The driven wheels of a 15 kg robot need a hub: two each, 2,000 a year. A TPU tyre, 100 mm in diameter and 25 mm wide, will be moulded round it and must neither turn nor creep sideways.

Measure along the axle from the tyre's middle plane, outward positive.

The axle is 12 mm, with a 4 x 4 x 10 mm key to DIN 6885. A spacer of 17 mm diameter ends at −1 mm and the axle at +10.2 mm. An M5 screw with a 16 mm washer clamps the hub against the spacer.

A fixed bearing bracket reaches into the wheel from the inner side as far as −2 mm. It fills the space out to a radius of 38.5 mm.

Each wheel carries up to 75 N and passes 2 N m at peak, at 480 rpm, on a dry indoor deck.

Grip between metal and TPU is the main question, and a casting answers it at no extra cost per piece. The hub is die-cast in A380, then bored and broached.

Eighteen cross ribs, 1.2 mm high, stand on the rim. 2 N m at 44 mm radius is 45 N, which presses on the ribs with under 0.2 MPa. A ridge 1.5 mm high round the middle of the rim holds the tyre sideways.

The rim is 88 mm outside and 3 mm thick, so its inside radius, which draft narrows from 41 to 40.6 mm at the bracket's end, clears the bracket by 2 mm. Outside the rim, 6 mm is left for the tyre.

The web is 3.5 mm thick and lies near the outer face, beyond the bracket's end. It has six 15 mm holes. The boss is 12 mm long, 0.8 mm more than the axle's stub, so the washer clamps the hub and not the axle.

The part in CadQuery (millimetres):

```python
"""Wheel hub."""

import cadquery as cq

TYRE_W = 25
LEAD_IN = 0.4
BIG = (12, 28, 8, 17.1)
OUTER_BEARING_Z = 28
SEAT_END = OUTER_BEARING_Z + BIG[2]
SPACER_L = 3
HUB_L = 12
HUB_Z = SEAT_END + SPACER_L
HUB_END = HUB_Z + HUB_L
KEY_W = 4
KEY_ROOF = 7.8
TYRE_Z = 40
RIM_D, RIM_T, HUB_WEB, HUB_HOLES, HUB_HOLE_R, HUB_HOLE_D = 88, 3, 3.5, 6, 27, 15
RIM_RIBS, RIM_RIB = 18, (1.2, 4, 20)  # cross ribs that carry the torque into the tyre: height, width, length


def keyed_bore():
    bore = cq.Workplane("XY").circle(BIG[0] / 2).extrude(TYRE_W, both=True)
    key = cq.Workplane("XY").center(KEY_ROOF / 2, 0).rect(KEY_ROOF, KEY_W).extrude(TYRE_W, both=True)
    return bore.union(key)


RIM_FACE = [(RIM_D / 2 - 0.4, -TYRE_W / 2), (RIM_D / 2, -3), (RIM_D / 2 + 1.4, -2), (RIM_D / 2 + 1.5, 0), (RIM_D / 2 + 1.4, 2), (RIM_D / 2, 3), (RIM_D / 2 - 0.4, TYRE_W / 2)]  # its ridge holds the tyre sideways


def rim_ribs():
    return (
        cq.Workplane("XY")
        .polarArray(RIM_D / 2, 180 / RIM_RIBS, 360, RIM_RIBS)
        .rect(2 * RIM_RIB[0], RIM_RIB[1])
        .extrude(RIM_RIB[2] / 2, both=True, taper=2)
    )


def hub_casting():
    inner, face, boss = RIM_D / 2 - RIM_T, HUB_END - TYRE_Z, HUB_Z - TYRE_Z
    web = face - HUB_WEB
    points = [*RIM_FACE, (inner, TYRE_W / 2), (inner - 1, face), (0, face), (0, boss), (11, boss), (11.5, web), (inner - 0.8, web), (inner, -TYRE_W / 2)]
    section = (
        cq.Sketch()
        .polygon(points + points[:1])
        .vertices(cq.selectors.BoxSelector((11, web - 0.1, -1), (inner, web + 0.1, 1)))
        .fillet(1.5)
    )
    hole = cq.Solid.makeCone(HUB_HOLE_D / 2 + 0.3, HUB_HOLE_D / 2, HUB_WEB)
    holes = (
        cq.Workplane("XY", origin=(0, 0, web))
        .polarArray(HUB_HOLE_R, 0, 360, HUB_HOLES)
        .eachpoint(lambda loc: hole.moved(loc), True)
    )
    return (
        cq.Workplane("XZ")
        .placeSketch(section)
        .revolve(360, (0, 0, 0), (0, 1, 0))
        .union(rim_ribs())
        .cut(holes)
    )


lead_in = cq.Solid.makeCone(BIG[0] / 2 + LEAD_IN, BIG[0] / 2, LEAD_IN, pnt=cq.Vector(0, 0, HUB_Z - TYRE_Z))

result = hub_casting().cut(keyed_bore()).cut(cq.Workplane(obj=lead_in))
```
